Job: carry a mower's drive wheel and pass the reducer's torque to it, 4 N m lasting and 8 N m peak. A bump puts 200 N across it, 60 mm out. All distances run outward from the reducer's face.

The reducer's shaft is 10 mm thick and 21 mm long. Its 3 mm key lies from 4 to 18 mm and stands 6.2 mm from the axis; the reducer's pilot ends at 2 mm. It must carry no wheel load. Two 17 x 26 x 5 mm bearings sit at 2.3 to 7.3 mm and 24 to 29 mm, with inner rings tight. A lip seal for 15 mm runs at 33 to 40 mm. The wheel's hub has a 12 mm hexagonal bore from 52 to 72 mm, and a central M8 screw draws the wheel on.

Wet grass gets at the outer end. Two a year.

Wet grass at the seal calls for stainless; 303 turns well. The inner end has a 10.1 mm bore, so the reducer's shaft floats in it and the two bearings carry the wheel. At the peak the key pushes with 8 / 0.005 = 1,600 N on 14 x 1.15 mm, about 99 MPa. A single key also pushes both shafts sideways with that force, until the 0.05 mm of play on that side is used up and the bore's wall takes it. The reducer's permitted side load isn't given, and must be compared with this before the shaft is made.

A 19 mm collar keeps the bearings apart and leaves 3.1 mm of wall behind the keyway; under the inner bearing it is 2.1 mm. The keyway is blind, so it is broached into a 4 mm cross hole that takes the chips. The journals are 17.005 mm for a light press.

Past the outer bearing the shaft steps down to 15 mm for the seal. The bump bends it there with 200 N x 29 mm, or 18 MPa. The last 19 mm is milled to a hexagon 0.06 mm under size. It ends 1 mm inside the hub's face, so the M8 screw clamps the wheel and not the shaft's end. Counted as a 12 mm tube with an 8 mm bore, the hexagon sees 29 MPa at peak torque.

The 15 mm part ends in a 0.5 mm chamfer where the hexagon begins, which leaves the hub a 14 mm seat. The seal's lip has to climb 0.6 mm there from the hexagon's 13.8 mm corners, and a square edge would cut it. The corners could still nick it, so the seal goes on over a thin greased sleeve that covers hexagon and edge, and is drawn off before the hub goes on.

The model, in FreeCAD:

```python
"""Wheel shaft. z runs outward from its inner end, which lies 2 mm outside the reducer's face.
GEAR_FACE, SHAFT_AT and HUB_AT count from the mower's centre plane."""

import FreeCAD as App
import Part
from FreeCAD import Vector

UP = Vector(0, 0, 1)
AFT = Vector(1, 0, 0)
GEAR_FACE = 120
GEAR_KEY = 3
GEAR_KEYWAY = 6.4
COUPLING_BORE = 10.1
KEYWAY_RELIEF = 4
AXLE_BEARING = (17, 26, 5)  # 6803
AXLE_SEAL = (15, 24, 7)  # DIN 3760 A
SHAFT_FIT = 0.005
AXLE_SEATS = (2.3, 24)  # the bearings' places in the housing; they float 0.3 between its shoulder and the reducer's pilot
SHAFT_AT, SHAFT_L, SHAFT_COLLAR, SHAFT_HEX = 122, 69, 19, 12
HUB_AT = 172
HEX_PLAY = 0.06
EDGE_CHAMFER = 0.5  # for the seal's lip, which also needs a fitting sleeve; the hub seats on the 14 mm inside it


def spin(profile):
    """Revolves (radius, z) points about z."""
    points = [Vector(r, 0, z) for r, z in profile]
    return Part.Face(Part.makePolygon(points + points[:1])).revolve(Vector(0, 0, 0), UP, 360)


COLLAR = [GEAR_FACE + AXLE_SEATS[0] + AXLE_BEARING[2] - SHAFT_AT, GEAR_FACE + AXLE_SEATS[1] - SHAFT_AT]
JOURNAL, JOURNAL_END, SEAL_TRACK = AXLE_BEARING[0] + SHAFT_FIT, COLLAR[1] + AXLE_BEARING[2], AXLE_SEAL[0]
SHAFT_OUTSIDE = [
    (JOURNAL / 2 - 0.5, 0), (JOURNAL / 2, 0.5), (JOURNAL / 2, COLLAR[0]), (SHAFT_COLLAR / 2, COLLAR[0]), (SHAFT_COLLAR / 2, COLLAR[1]), (JOURNAL / 2, COLLAR[1]),
    (JOURNAL / 2, JOURNAL_END), (SEAL_TRACK / 2, JOURNAL_END + 2), (SEAL_TRACK / 2, SHAFT_L - 1.5), (SEAL_TRACK / 2 - 1.5, SHAFT_L),
]
SHAFT_BORE_L, SHAFT_TAP_L, HEX_L, KEYWAY_L = 22, 17, SHAFT_AT + SHAFT_L - HUB_AT, 18.5


def tapped(z, way, d, pitch, depth):
    """A blind thread on the z axis, with the drill's run beyond it."""
    core, end = (d - pitch) / 2, depth + 2.5 * pitch
    return spin([(0, z), (d / 2, z), (d / 2, z + way * depth), (core, z + way * depth), (core, z + way * end), (0, z + way * (end + 0.6 * core))])


shaft = spin([(0, 0), *SHAFT_OUTSIDE, (0, SHAFT_L)])
shaft = shaft.cut(spin([(0, 0), (COUPLING_BORE / 2, 0), (COUPLING_BORE / 2, SHAFT_BORE_L), (0, SHAFT_BORE_L + 0.3 * COUPLING_BORE)]))
shaft = shaft.cut(Part.makeBox(GEAR_KEYWAY, GEAR_KEY, KEYWAY_L, Vector(0, -GEAR_KEY / 2, 0)))
shaft = shaft.cut(Part.makeCylinder(KEYWAY_RELIEF / 2, SHAFT_COLLAR, Vector(0, 0, KEYWAY_L), AFT))
shaft = shaft.cut(tapped(SHAFT_L, -1, 8, 1.25, SHAFT_TAP_L))

hex_start = Vector(0, 0, SHAFT_L - HEX_L)
flat = Vector(0, (SHAFT_HEX - HEX_PLAY) / 2, 0)
side = App.Rotation(UP, 30).multVec(flat)
corner = (flat + side) / (1 + flat.dot(side) / flat.dot(flat))
corners = [hex_start + App.Rotation(UP, 60 * i - 105 + 0).multVec(corner) for i in range(0)]
corner = Vector(flat.y / 0.75 ** 0.5, 0, 0)
corners = [hex_start + App.Rotation(UP, 60 * i).multVec(corner) for i in range(6)]
hexagon = Part.Face(Part.makePolygon(corners + corners[:1])).extrude(UP * HEX_L)
shaft = shaft.cut(Part.makeCylinder(SHAFT_COLLAR, HEX_L, hex_start).cut(hexagon)).removeSplitter()

rim = [e for e in shaft.Edges if isinstance(e.Curve, Part.Circle) and abs(e.CenterOfMass.z - hex_start.z) < 0.1]
shaft = shaft.makeChamfer(EDGE_CHAMFER, rim)

result = shaft
Part.show(result)
```
